Our mower has three cutting heads between two plates, 37 mm apart. This housing fills that gap at each head and holds its spindle. Datum: the lower plate's top face, on the spindle's axis.

- Motor, on the 5 mm upper plate: its 16 mm pilot reaches 2 mm below that plate. Three M3 screws on a 25 mm circle run from under the lower plate up into the motor.
- Bearings: two, 8 × 16 × 5, from 8 to 18 mm. A 10 × 16 × 4 seal below them.
- Spindle: 13 mm head from 20 to 34 mm. Its set screw, at 28 mm, is tightened after assembly.
- The grower reads the middle cutting height where the cover's edge stands at 21 mm.

If a trunk is hit, assume that one housing takes all 450 N, sideways, 28 mm below the datum. 6,000 rpm, wet grass. 450 a year.

Motor and bearings must share one axis, so their seats are turned in one piece of 6061: a tight 16 mm bore from below, and a 16 mm recess on top, 3 mm deep, for the motor's pilot. A snap ring under the bearings holds them against the step to 14.5 mm, which clears the spindle's head.

The body is 32 mm across, which leaves 1.8 mm outside the three 3.4 mm screw holes. Those screws clamp both plates and the motor at once. A 38 mm ring, 12 mm high, widens the foot on the lower plate.

450 N at 65 mm below the upper plate makes 29 Nm, or about 10 MPa in the body.

A 5 mm port at 28 mm lets a key reach the set screw; a plug closes it later. A groove 0.8 mm wide, at 21 mm, marks the middle height. There is also a 30 mm neck above the foot ring, where 0.8 mm is left outside the screw holes.

The part in CadQuery (millimetres):

```python
"""Spindle housing."""

import cadquery as cq

CUTTER_Z = 81
HEIGHT_STEP = 20
COVER_FOOT = 122
SPINDLE_HOUSING, SPINDLE_RING, SPINDLE_NECK = (32, 37), (38, 12), (30, 13, 17)
HEIGHT_TICK, HEIGHT_TICK_Z = (31.2, 0.8), COVER_FOOT - CUTTER_Z - HEIGHT_STEP  # level with the cover's foot at the middle height
SPINDLE_BEARING, SPINDLE_BEARING_Z = (8, 16, 5), 8  # 688 with C3 clearance, as both its rings sit tight
MOTOR_PILOT = 16
MOTOR_PCD = 25
SPINDLE_SET_Z = 28
SPINDLE_PORT = 5
CLEAR = {3: 3.4, 4: 4.5, 5: 5.5, 6: 6.6, 8: 8.5}
M7 = -0.01

SPINDLE_TOP = SPINDLE_BEARING_Z + 2 * SPINDLE_BEARING[2]

(d, long), seat = SPINDLE_HOUSING, SPINDLE_BEARING[1] + M7

ring = cq.Workplane("XY").circle(SPINDLE_RING[0] / 2).extrude(SPINDLE_RING[1]).faces("|Z").edges().chamfer(0.5)
part = cq.Workplane("XY").circle(d / 2).extrude(long).faces(">Z").edges().chamfer(0.5).union(ring)

for floor, low, high in (SPINDLE_NECK, (HEIGHT_TICK[0], HEIGHT_TICK_Z - HEIGHT_TICK[1] / 2, HEIGHT_TICK_Z + HEIGHT_TICK[1] / 2)):
    part = part.cut(cq.Workplane("XY", origin=(0, 0, low)).circle(d).circle(floor / 2).extrude(high - low))

for bore, low, high in (
    (seat, 0, SPINDLE_TOP),
    (14.5, SPINDLE_TOP, long),
    (MOTOR_PILOT, long - 3, long),
    (16.8, SPINDLE_BEARING_Z - 1.1, SPINDLE_BEARING_Z),  # groove for a 16 mm snap ring
):
    part = part.cut(cq.Workplane("XY", origin=(0, 0, low)).circle(bore / 2).extrude(high - low))

part = part.faces("<Z").edges(cq.selectors.RadiusNthSelector(0)).chamfer(0.5)
part = part.faces(">Z").edges(cq.selectors.RadiusNthSelector(0)).chamfer(0.5)

motor_holes = (
    cq.Workplane("XY")
    .polarArray(MOTOR_PCD / 2, 60, 360, 3)
    .circle(CLEAR[3] / 2)
    .extrude(long)
)
port = cq.Workplane("YZ", origin=(0, 0, SPINDLE_SET_Z)).circle(SPINDLE_PORT / 2).extrude(d / 2 + 0.1)
part = part.cut(motor_holes)
part = part.cut(port)  # the spindle's set screw is tightened through it, once motor and bearings are home

result = part
```
